The head of a photo robot nods about a level axis. On one side it is driven; on the other this part carries it freely. Distances are measured outward from the outer face of the fixed upright.

- Bearing in the upright: 15 mm bore, 24 mm outside, 5 mm wide. Its rings run from -3.9 to +1.1 mm. A Ø26 flange on the outer, fixed ring lies on the upright's face.
- Head's side plate: aluminium, from 6 to 10 mm, with a Ø8 hole on the axis and four Ø3.4 holes on a Ø22 circle.
- The plate must run true to the bearing, and come off without disturbing it.
- Motion: ±18°, slow.
- Load: a 100 N shove on the head gives about 200 N across the axis and 100 N along it.
- 120 a year, for indoor use.

Every surface that matters is round and on one axis, so the part is turned, from both ends, in 303 stainless. It does not rust in the bearing and cuts cleanly.

A Ø15 journal, 5 mm long, is pressed into the inner ring. Next to it stands a Ø17.4 shoulder, only 0.9 mm long. It bears on the inner ring alone and passes on the 100 N along the axis, while it keeps the flange behind it clear of the bearing's fixed ring.

That flange is Ø30 and 4 mm thick, and ends at 6 mm, where the side plate lies. Four M3 threads on the Ø22 circle hold the plate. Four millimetres is short for M3 in aluminium, another reason for steel. A Ø7.9 spigot enters the plate's 8 mm hole, so it centres the head and the screws only clamp.

At the journal, 200 N with a 7 mm lever gives under 5 MPa.

CAD program (FreeCAD, mm):

```python
"""Tilt pivot."""

import math

import FreeCAD as App
import Part
from FreeCAD import Vector

UPRIGHT_T = 6
PIVOT_SEAT_Y = 26
CHEEK_Y, CHEEK_T, HORN_D, HORN_T, HORN_R = 38, 4, 30, 4, 11
TILT_BEARING = (15, 24, 5, 26, 1.1)  # F6802-2RS, with its flange; one each side, so that the servo takes torque only


def ring(z, radius, angles):
    return [Vector(radius * math.cos(math.radians(a)), radius * math.sin(math.radians(a)), z) for a in angles]


def under(places, depth):
    return [p - Vector(0, 0, depth) for p in places]


def bores(places, d, depth):
    return [Part.makeCylinder(d / 2, depth, p) for p in under(places, depth)]


def turned(profile):
    """The half section of a round piece, from (radius, z) corners."""
    points = [Vector(r, 0, z) for r, z in profile]
    return Part.Face(Part.makePolygon(points + points[:1]))


HORN_HOLES = ring(0, HORN_R, (45, 135, 225, 315))


def pivot_profile():
    """Radius and height over the upright's face."""
    r, face, cheek = TILT_BEARING[0] / 2, TILT_BEARING[4], CHEEK_Y - PIVOT_SEAT_Y - UPRIGHT_T
    return [(r - 0.5, -4), (r, -3.5), (r, face), (r + 1.2, face), (r + 1.2, cheek - HORN_T), (HORN_D / 2, cheek - HORN_T), (HORN_D / 2, cheek), (3.95, cheek), (3.95, cheek + CHEEK_T - 0.5), (3.45, cheek + CHEEK_T)]


profile = pivot_profile()
section = turned([(0, profile[0][1]), *profile, (0, profile[-1][1])])
pivot = section.revolve(Vector(0, 0, 0), Vector(0, 0, 1), 360)
pivot = pivot.cut(bores(under(HORN_HOLES, -profile[6][1]), 3, HORN_T))

result = pivot
Part.show(result)
```
